Turning at up to 5 rpm under a pile of tennis balls (65.4 to 68.6 mm), this part must carry them one by one round a wall to an exit, stir the pile and spare fingers. It sits on a 40 mm hub flange, whose top is height 0, with a slot 12.8 wide and 3 deep across it and M4 threads 28 apart along the slot. The floor lies at -39 out to radius 40, then falls 5 degrees; a bearing column of radius 15.3 rises to -12.5, with buttresses out to radius 50. The wall's radius is 125, and a fixed guard hangs at 38 to 40, from radius 58 outward; beyond radius 106 its two arms slope down at 35 degrees. A rubber horn with an 18 mm body and an 11 mm barbed stem, made for a 2 mm seat, stands 24 mm off the axis. Loads are 4.5 N m and 50 N down on the rim. Outdoor use; 10,000 a year.

Balls must drop in freely but never two to a pocket, so the four pockets are 74 mm across at the ball's middle, 2.7 mm clear of the largest ball each side. The disc is 226 mm across, which leaves 12 mm to the wall. Its top stays about 12 mm or more clear of the guard. The flanks lean back 5 degrees to lift balls rather than wedge them.

It is injection moulded in PP, which is tough and slides well on felt, as a hollow shell of 2 mm with webs inside. The lower edge follows the floor's slope at a gap of 3.4 mm.

Two square wells, 12.6 mm wide, stand in the hub's slot and take the torque: 4.5 N m over 28 mm is 160 N on each. The screws at their bottom only hold the rotor down. A conical crown with four ribs sheds balls outward and stirs them; a cup in it holds the horn.

The model, in CadQuery:

```python
"""Rotor. Its height 0 is the lower edge of the rim, 42 mm below the top of the hub's flange."""

from math import hypot, radians, tan
import cadquery as cq

BALL_D = 67  # ITF tennis ball
DRAFT_DEG = 0.6
DRAFT = tan(radians(DRAFT_DEG))
DRUM_Z = 321
LEDGE_Z = 81
DECK_Z = DRUM_Z + LEDGE_Z
FLOOR_FALL = 5
PLATFORM_R = 40
COLUMN_FOOT = 2
COLUMN_TOP = 45.5
HUB_END = 3.5
HUB_SHOULDER_H = 1.5
HUB_FLANGE_D = 40
HUB_FLANGE_T = 11
HUB_SLOT_DEPTH = 3
HUB_SCREW_PITCH = 28
HUB_Z = DECK_Z + COLUMN_FOOT - HUB_END
HUB_SEAT_Z = HUB_END + COLUMN_TOP - COLUMN_FOOT
HUB_H = HUB_SEAT_Z + HUB_SHOULDER_H + HUB_FLANGE_T
ROTOR_Z, ROTOR_R, ROTOR_H, ROTOR_WALL, ROTOR_LEAN, ROTOR_EDGE_R, LOBE_CORNER_R = 418, 113, 67, 2, 5, 4, 10
POCKETS, POCKET_D, POCKET_R = 4, 74, 90  # across at the ball's middle
CROWN_R, CROWN_H, CROWN_TIP_R = 45, 30, 5
STIRRER_T, STIRRER_R = 2.2, 34
WELL_W, WELL_WALL, WELL_CORNER_R, WELL_FLOOR, WEB_T = 12.6, 1.7, 3, 3, 2.2
WELL_Z = HUB_Z + HUB_H - HUB_SLOT_DEPTH - ROTOR_Z
CROWN_TOP = ROTOR_H + CROWN_H * (1 - CROWN_TIP_R / CROWN_R)
HORN_Y = 24
HORN_Z = 61
HORN_D = 18
HORN_STEM_D = 11
M4_CLEAR = 4.5


def outline(corners):
    """A sketch through (u, v) corners; a third number rounds that corner."""
    sketch = cq.Sketch().polygon([corner[:2] for corner in corners + corners[:1]])
    for u, v, *radius in corners:
        if radius:
            sketch = sketch.vertices(cq.selectors.NearestToPointSelector((u, v, 0))).fillet(radius[0]).reset()
    return sketch


def turned(corners):
    """The solid that (r, z) corners sweep about Z."""
    return cq.Workplane("XZ").placeSketch(outline(corners)).revolve(360, (0, 0, 0), (0, 1, 0))


def both_sides(half):
    """The corners of a symmetric outline, from those on its +u side."""
    return half + [(-u, *rest) for u, *rest in half[::-1]]


def rib(corners, thick, root, tip):
    """A rib through (x, z) corners, so thick at the height of its root and drafted toward its tip."""
    at_root = thick / 2
    at_tip = at_root - abs(tip - root) * DRAFT
    section = (
        cq.Workplane("YZ")
        .polyline([(-at_root, root), (at_root, root), (at_tip, tip), (-at_tip, tip)])
        .close()
        .extrude(2 * ROTOR_R, both=True)
    )
    return cq.Workplane("XZ").placeSketch(outline(corners)).extrude(thick, both=True).intersect(section)


def turn(shape, bearing):
    """A shape turned about Z to a bearing."""
    return shape.rotate((0, 0, 0), (0, 0, 1), bearing)


ROTOR_FIXINGS = [(side * HUB_SCREW_PITCH / 2, 0, 0) for side in (1, -1)]
LOBE_BEARINGS = [(i + 0.5) * 360 / POCKETS for i in range(POCKETS)]


def rotor_body(inset):
    """The rotor's pocketed disc and crown, so far inside its skin."""
    slope = CROWN_H / CROWN_R
    sunk = inset * hypot(1, slope)
    pocket = POCKET_D - 2 * (BALL_D / 2 - 1.5) * tan(radians(ROTOR_LEAN))
    disc = (
        cq.Sketch()
        .circle(ROTOR_R - inset)
        .parray(POCKET_R + ROTOR_R / 2, 0, 360, POCKETS)
        .slot(ROTOR_R, pocket + 2 * inset, mode="s")
        .reset()
        .vertices(">X or <X or >Y or <Y")
        .fillet(LOBE_CORNER_R - inset)
        .reset()
    )
    tip = ROTOR_H + CROWN_H - sunk
    crown = turned([(0, ROTOR_H - 4), (CROWN_R + (2 - sunk) / slope, ROTOR_H - 4), (CROWN_R + (2 - sunk) / slope, ROTOR_H - 2),
                    (CROWN_TIP_R, tip - CROWN_TIP_R * slope, 6 - inset), (0, tip - CROWN_TIP_R * slope)])
    return (
        cq.Workplane("XY")
        .placeSketch(disc)
        .extrude(ROTOR_H - inset, taper=ROTOR_LEAN)
        .faces(">Z")
        .edges()
        .fillet(ROTOR_EDGE_R - inset)
        .union(crown)
    )


def horn_cup(outset):
    """The horn's cup in the crown, so far outside its bore."""
    return (
        cq.Workplane("XY", origin=(0, HORN_Y, HORN_Z - outset))
        .circle(HORN_D / 2 + outset)
        .extrude(ROTOR_H + CROWN_H - HORN_Z + outset, taper=-DRAFT_DEG)
    )


def under_rotor(reach):
    """The cone, parallel to the deck's floor, on which the rotor's walls end; out to a radius."""
    edge = lambda r: (r, (ROTOR_R - r) * tan(radians(FLOOR_FALL)))
    return turned([(0, -ROTOR_H), (reach, -ROTOR_H), edge(reach), edge(PLATFORM_R), (0, edge(PLATFORM_R)[1])])


def well(inset, floor):
    """A square screw well of the rotor from its floor up, so far inside its skin."""
    square = cq.Sketch().rect(WELL_W - 2 * inset, WELL_W - 2 * inset).vertices().fillet(WELL_CORNER_R - inset).reset()
    return (
        cq.Workplane("XY", origin=(0, 0, floor))
        .placeSketch(square)
        .extrude(ROTOR_H + CROWN_H - floor, taper=-DRAFT_DEG)
    )


def rotor_hollow():
    """The room under the rotor's skin, between its wells and webs."""
    top, pilot, reach = CROWN_TOP, HUB_FLANGE_D / 2 + 0.5, POCKET_R - POCKET_D / 2
    hollow = rotor_body(ROTOR_WALL)
    # Screw wells, whose flats drive on the flanks of the hub's slot
    for place in ROTOR_FIXINGS:
        hollow = hollow.cut(well(0, WELL_Z).translate(place))
    hollow = hollow.cut(horn_cup(ROTOR_WALL))
    # One web runs through both wells and steps down round the hub's flange; one crosses each well and stands on the flange
    seat = WELL_Z + HUB_SLOT_DEPTH + 0.1
    along = [(HUB_SCREW_PITCH / 2, WELL_Z + 1), (HUB_SCREW_PITCH / 2, WELL_Z), (pilot, WELL_Z), (pilot + 0.1, WELL_Z - 3), (pilot + 1, WELL_Z - 4), (pilot + 6, WELL_Z - 4), (reach, WELL_Z + 8), (reach, top)]
    across = [(pilot - 4, seat), (reach + 3, seat - 14), (reach + 3, top)]
    hollow = hollow.cut(rib(both_sides(along), WEB_T, top, 0))
    cross_web = turn(rib(both_sides(across), WEB_T + 0.3, top, 0), 90)
    for place in ROTOR_FIXINGS:
        hollow = hollow.cut(cross_web.translate(place))
    # A web along each lobe
    start = hypot(HUB_SCREW_PITCH / 2, HUB_SCREW_PITCH / 2)
    lobe_web = rib([(start, seat + 1), (start + 3, seat + 1), (reach, seat - 18), (ROTOR_R, seat - 8), (ROTOR_R, top), (start, top)], WEB_T + 0.3, top, 0)
    for bearing in LOBE_BEARINGS:
        hollow = hollow.cut(turn(lobe_web, bearing))
    return hollow


top = CROWN_TOP
rotor = rotor_body(0)

# Stirring ribs on the crown; they end well inside the guard
stirrer = rib([(CROWN_TIP_R + 3, ROTOR_H - 1), (CROWN_TIP_R + 3, top - 3), (STIRRER_R, top - 3, 10), (CROWN_R + 4, ROTOR_H - 1)], STIRRER_T, ROTOR_H - 1, top)
for bearing in LOBE_BEARINGS:
    rotor = rotor.union(turn(stirrer, bearing))

rotor = rotor.cut(rotor_hollow()).cut(under_rotor(ROTOR_R + 1))
for place in ROTOR_FIXINGS:
    rotor = rotor.cut(well(WELL_WALL, WELL_Z + WELL_FLOOR).translate(place))
rotor = rotor.cut(cq.Workplane("XY").pushPoints(ROTOR_FIXINGS).circle(M4_CLEAR / 2).extrude(top))
rotor = rotor.cut(horn_cup(0))
rotor = rotor.cut(cq.Workplane("XY", origin=(0, HORN_Y, HORN_Z)).circle(HORN_STEM_D / 2).extrude(-ROTOR_WALL))

result = rotor
```
